A spring-applied hoist brake presses a lined disc against a fixed face. That face is a separate plate, in front of a cast iron motor shield that would rust.
- Shield: flat, 154 mm across, with three M6 threads on a 134 mm circle, 120° apart
- Screws pass through the plate; the ends of 12 mm hexagon tubes round them clamp it to the shield
- Lining: a ring 84 to 118 mm across, pressed on with 1,650 N
- Torque on this face: 29 N m, half of the brake's
- The disc's hub, 62 mm across, starts 1 mm short of the friction face and moves up to 0.5 mm past it as the linings wear
- A rubber band round the brake leaves 157 mm inside
- Damp air and long standstills outdoors, -10 to 40 °C
- 2,000 a year

What matters is a flat face that stays free of rust while the brake stands closed in damp air; a rusty one would wear the lining and change its grip. The plate is cut by laser from 2 mm stainless steel 420.

It can be this thin because the shield backs it under the whole lining. The clamped screws share the torque: 29 N m / 0.067 m / 3 = 144 N each. Even if one bore directly on the edge of its hole, that would be 144 / (6 x 2) = 12 MPa.

The 66 mm bore lets the disc's 62 mm hub pass with 2 mm all round as the linings wear. With a smaller bore than the hub, the hub would touch the plate and take the spring force off the lining. The outside matches the shield's 154 mm and clears the rubber band by 1.5 mm. The three holes are 6.6 mm, for M6.

CAD program (build123d, mm):

```python
"""Friction plate."""

import math
from build123d import *

TIE_HOLE = 6.6
PLATE = 2
BRAKE = 154
CARRIER_HUB = 62
BRAKE_CIRCLE = 134
HUB_ROOM = CARRIER_HUB + 4


def polar(radius, angle):
    return radius * math.cos(math.radians(angle)), radius * math.sin(math.radians(angle))


def circle_of(diameter, count, start=0):
    return [polar(diameter / 2, start + 360 * k / count) for k in range(count)]


BRAKE_SCREWS = circle_of(BRAKE_CIRCLE, 3, 90)
thick = PLATE
bore = HUB_ROOM
hole = TIE_HOLE

with BuildPart() as plate:
    with BuildSketch():
        Circle(BRAKE / 2)
        Circle(bore / 2, mode=Mode.SUBTRACT)
        with Locations(*BRAKE_SCREWS):
            Circle(hole / 2, mode=Mode.SUBTRACT)
    extrude(amount=thick)

result = plate.part
```
